Under the nose of a robotic mower, one part guides the bumper and slides over edges. Sizes in mm: x forward from the front axle, z from the ground.

- Chassis floor at z 143, with four 4.2 screws from below at (66, ±36) and (102, ±42). Behind, a well ends at x -53, z 90.
- The rocking axle beam, x ±35, comes down to z 135.
- Bumper: two 8 mm shoulder bolts along x at y ±76, z 119. Their 13 mm heads pull forward at x 80; springs push rearward at x 118, where the bar also stops after 8 of travel. It may swing 2.8 degrees.
- Two switches beside the heads: 2.9 screws at (69.5, ±54), seats at z 115.
- Screwdriver access, 10 wide, at (90, ±66).
- Steered tyres: stay within y ±95 at z 100.
- Lowest point above z 65.
- Loads: 74 N from the bumper; 290 N landing on an edge.
- Mud and water; 40,000 a year.

Ramps, bolt guides and switch seats fit in one PP-GF30 moulding, a tray with 3 mm walls that is tough enough to scrape over stone.

The floor lies at z 76 and rises at both ends. Four runners, about 4 mm wide, stand 4 mm lower and take the wear.

The bolts need two supports. A cross rib at x 80 has round 8.5 mm holes. The front wall at x 118 has slots 13 mm wide: at 2.8 degrees a bolt moves 38 × tan 2.8 = 1.9 mm sideways there, and the slot allows 2.5. Two side cores form these holes. Four lengthwise ribs back the wall where the bar stops.

Hollow columns lead the chassis screws up to z 143, so a landing load goes straight into the chassis. Towards the axle the rim drops to z 131, clear of the rocking beam. Two holes in the front ramp let the screwdriver through. They start 11 wide at z 76 and taper to 10.4 inside the ramp's wall; started at 10, they would end at 9.4, 0.6 short of the 10 asked.

Without drains, water and mud would stand 14 mm deep behind the cross rib, and up to 44 mm deep in the three middle bays ahead of it. Five holes let them out: through the floor at (40, ±44), and through the front ramp at (90, 0) and (90, ±25). They start 9 wide at z 76 and keep at least 8.4 through the wall. In the middle bays about 1.5 mm of water stays at the foot of the cross rib, below the holes' edges.

The part in build123d (millimetres):

```python
"""Skid. Here x counts from the rear axle, so the front axle is at x 550; z is from the ground."""

import math
from build123d import *

WALL = 3.0
DRAFT = 1.5
ROOT = 0.8
PILOT = {2.9: 2.3, 3.5: 2.8, 4.2: 3.3, 4.8: 3.8}  # holes for thread-forming screws
CLEAR = {2.9: 3.4, 3.5: 4.0, 4.2: 4.8, 4.8: 5.4, 3: 3.4, 4: 4.5, 5: 5.5, 6: 6.6}
DRIVER_WAY = 10
WELL_Z = 90
NOSE_Z = 143
NOSE_TOWER = (640, 66)
SKID_SCREWS = [(616, 36), (616, -36), (652, 42), (652, -42)]
GUIDE_Y = 76
GUIDE_Z = 119
SKID_FRONT = 668
GUIDE_RIB = 630
SKID_Z, BUMP_SENSORS = 76, [(619.5, s * (GUIDE_Y - 22)) for s in (1, -1)]
SKID_RUNNERS = (-65, -22, 22, 65)
DRAINS = [(590, 44), (590, -44), (640, 0), (640, 25), (640, -25)]  # behind the cross rib, and in the middle bays ahead of it
UP = (0, 0, 1)
DOWN = (0, 0, -1)
AHEAD = (1, 0, 0)
CUT = Mode.SUBTRACT


def tan(degrees):
    return math.tan(math.radians(degrees))


def span(x0, x1, y0, y1):
    return [(x0, y0), (x1, y0), (x1, y1), (x0, y1)]


def pairs(points):
    return [(x, sy * y, *rest) for x, y, *rest in points for sy in (1, -1)]


def outline(points, grow=0, radius=0, z=0):
    """A polygon at height z, grown outward, with round corners; a point's third number is a radius of its own."""
    pts, radii = [Vector(*p[:2], z) for p in points], [(*p, radius)[2] for p in points]
    if sum(a.cross(b).Z for a, b in zip(pts, pts[1:] + pts[:1])) < 0:
        pts, radii = pts[::-1], radii[::-1]
    bends = []
    for before, here, after, own in zip(pts[-1:] + pts[:-1], pts, pts[1:] + pts[:1], radii):
        a, b = (here - before).normalized(), (after - here).normalized()
        mitre = (a + b).cross(Vector(UP)) / (1 + a.dot(b))
        corner, turn = here + mitre * grow, math.atan2(a.cross(b).Z, a.dot(b))
        r = max(own + math.copysign(1, turn) * grow, 0.5) if radius else 0
        leg = r * math.tan(abs(turn) / 2)
        bends.append((corner - a * leg, corner + (b - a).normalized() * r * (1 / math.cos(turn / 2) - 1), corner + b * leg))
    edges = []
    for bend, following in zip(bends, bends[1:] + bends[:1]):
        if radius:
            edges.append(Edge.make_three_point_arc(*bend))
        edges.append(Edge.make_line(bend[2], following[0]))
    return Wire(edges)


def slab(points, z0, z1, draft=DRAFT, radius=0, grow=0, on=Plane.XY):
    """A polygon drawn from z0 to z1, narrowing by the draft."""
    if not draft:
        return on * Solid.extrude(Face(outline(points, grow, radius, z0)), (0, 0, z1 - z0))
    far = grow - tan(draft) * abs(z1 - z0)
    return on * Solid.make_loft([outline(points, grow, radius, z0), outline(points, far, radius, z1)], ruled=True)


def pin(at, d, length, way=UP, draft=0.0):
    """A boss or hole from a point, narrowing by the draft."""
    plane = Plane(at, z_dir=way)
    return Solid.make_cone(d / 2, d / 2 - length * tan(draft), length, plane) if draft else Solid.make_cylinder(d / 2, length, plane)


def pilot(at, screw, depth, way=UP):
    """The cored hole for a thread-forming screw."""
    return pin(at, PILOT[screw] + 0.1, depth, way, 0.55)


def across(p, q):
    """The facet that the side view shows as the line p-q."""
    return (p[0], 0, p[1]), (q[0], 0, q[1]), (p[0], 1, p[1])


def along(p, q):
    """The facet that the front view shows as the line p-q."""
    return (0, *p), (0, *q), (1, *p)


def level(z):
    return across((0, z), (1, z))


def face_plane(facet, inside, inset=0):
    a, b, c = map(Vector, facet)
    normal = (b - a).cross(c - a).normalized()
    normal *= math.copysign(1, normal.dot(a - Vector(inside)))
    return Plane(a - normal * inset, z_dir=normal)


def carved(inside, facets, inset=0, ends=(), radius=0, both=True):
    """A block trimmed by flat facets round a point; the facets move in by inset, and the open ends then move out by 1. Both sides are alike."""
    block, planes, open_ends = Solid.make_box(1100, 800, 500, Plane((-250, -400, 0))), [], []
    for facet in [*facets, *ends]:
        plane = face_plane(facet, inside, inset if facet in facets else -(inset > 0))
        twin = [Plane(plane.origin - Vector(0, 2 * plane.origin.Y, 0), z_dir=plane.z_dir - Vector(0, 2 * plane.z_dir.Y, 0))]
        for p in [plane] + twin * (both and abs(plane.z_dir.Y) > 1e-6):
            planes.append(p)
            open_ends += [p] * (facet in ends)
    for plane in planes:
        block = block.split(plane, keep=Keep.BOTTOM)
    if radius > inset + 0.5:
        edges = [e for e in block.edges() if all(abs(p.to_local_coords(e.center()).Z) > 1e-4 for p in open_ends) and 0.1 < e.center().Z < 499]
        block = block.fillet(radius - inset, edges)
    return block


def creases(part, sense, turn=35):
    """The edges at which a part's faces turn outward (sense 1) or inward (-1) by more than an angle."""
    sides = {}
    for face in part.faces():
        for edge in face.edges():
            sides.setdefault(edge, []).append((face, edge))
    found = []
    for (face, edge), (other, _) in (pair for pair in sides.values() if len(pair) == 2):
        a, b = (f.normal_at(edge.position_at(0.5)) for f in (face, other))
        if a.get_angle(b) > turn and sense * a.cross(b).dot(edge.tangent_at(0.5)) > 0:
            found.append(edge)
    return found


def inside_corners(part, where=lambda at: True, longer=0):
    """The inside corners of a part that are longer than a size, and whose middles lie in a region."""
    return [edge for edge in creases(part, -1) if edge.length > longer and where(edge.center())]


def skid_blank():
    hull = [level(SKID_Z), across((500, WELL_Z), (560, SKID_Z)), across((622, SKID_Z), (SKID_FRONT - 0.5, 103)),
            across((SKID_FRONT - 0.5, 103), (SKID_FRONT, 140)), along((90, SKID_Z), (97, 140))]
    ends = [level(NOSE_Z - 2), across((500, WELL_Z), (501, 140))]
    with BuildPart() as room:
        add(carved((600, 0, 120), hull, WALL, [level(150), across((490, 0), (490, 1))], 8))
        add(slab(span(GUIDE_RIB - 0.4, GUIDE_RIB + 3.2, -100, 100), SKID_Z, 131, 0.6), mode=CUT)
        add([slab(span(GUIDE_RIB + 1, SKID_FRONT, y - 1.6, y + 1.6), SKID_Z, 130, 0.6) for _, y in pairs([(0, GUIDE_Y - 20), (0, 12)])], mode=CUT)
        add([pin((x, y, SKID_Z), 7.5, GUIDE_Z - 4 - SKID_Z, UP, 0.75) for x, y in BUMP_SENSORS], mode=CUT)
    with BuildPart() as skid:
        add(carved((600, 0, 120), hull, 0, ends, 8))
        runner = slab([(566, SKID_Z + 1), (582, SKID_Z - 4), (622, SKID_Z - 4), (630, SKID_Z + 6), (622, SKID_Z + 1)], -80, 80, 0, on=Plane.XZ)
        add([slab(span(560, 640, y - 2.5, y + 2.5), SKID_Z + 7, SKID_Z - 5, 3) & runner for y in SKID_RUNNERS])
        add(room.part, mode=CUT)
        add(slab([(490, 131), (596, 131), (604, 150), (490, 150)], -100, 100, 0, on=Plane.XZ), mode=CUT)
        add([pin((x, y, NOSE_Z), 16, NOSE_Z - SKID_Z, DOWN, -1) & carved((600, 0, 120), hull, 1) for x, y in SKID_SCREWS])
        add([pin((x, y, NOSE_Z - WALL), 10, 70, DOWN, -1) for x, y in SKID_SCREWS], mode=CUT)
        add([pin((x, y, NOSE_Z), CLEAR[4.2], WALL, DOWN) for x, y in SKID_SCREWS], mode=CUT)
        add([pilot((x, y, GUIDE_Z - 4), 2.9, 14, DOWN) for x, y in BUMP_SENSORS], mode=CUT)
        add([pin((x, y, SKID_Z), 3.8, GUIDE_Z - 20 - SKID_Z, UP, 0.75) for x, y in BUMP_SENSORS], mode=CUT)
        add([pin((x, y, SKID_Z), DRIVER_WAY + 1, 30, UP, 1) for x, y in pairs([NOSE_TOWER])], mode=CUT)  # for the screwdriver that opens the lid; 10.4 at the narrowest
        fillet(inside_corners(skid.part), ROOT)
        add([pin((x, y, SKID_Z), 9, 30, UP, 1) for x, y in DRAINS], mode=CUT)
    return skid.part


def guide_holes(end=SKID_FRONT + 2):
    """Round in the rib and slotted in the front wall, so that the bumper can swing when it is hit at one end."""
    with BuildPart() as holes:
        add([pin((GUIDE_RIB - 2, s * GUIDE_Y, GUIDE_Z), 8.5, end - GUIDE_RIB, AHEAD) for s in (1, -1)])
        with BuildSketch(Plane.YZ.offset(SKID_FRONT - 6)):
            with Locations((GUIDE_Y, GUIDE_Z), (-GUIDE_Y, GUIDE_Z)):
                SlotOverall(13, 8.6)
        extrude(amount=end - SKID_FRONT + 6)
    return holes.solids()


with BuildPart() as skid:
    add(skid_blank())
    add(guide_holes(), mode=CUT)

result = skid.part
```
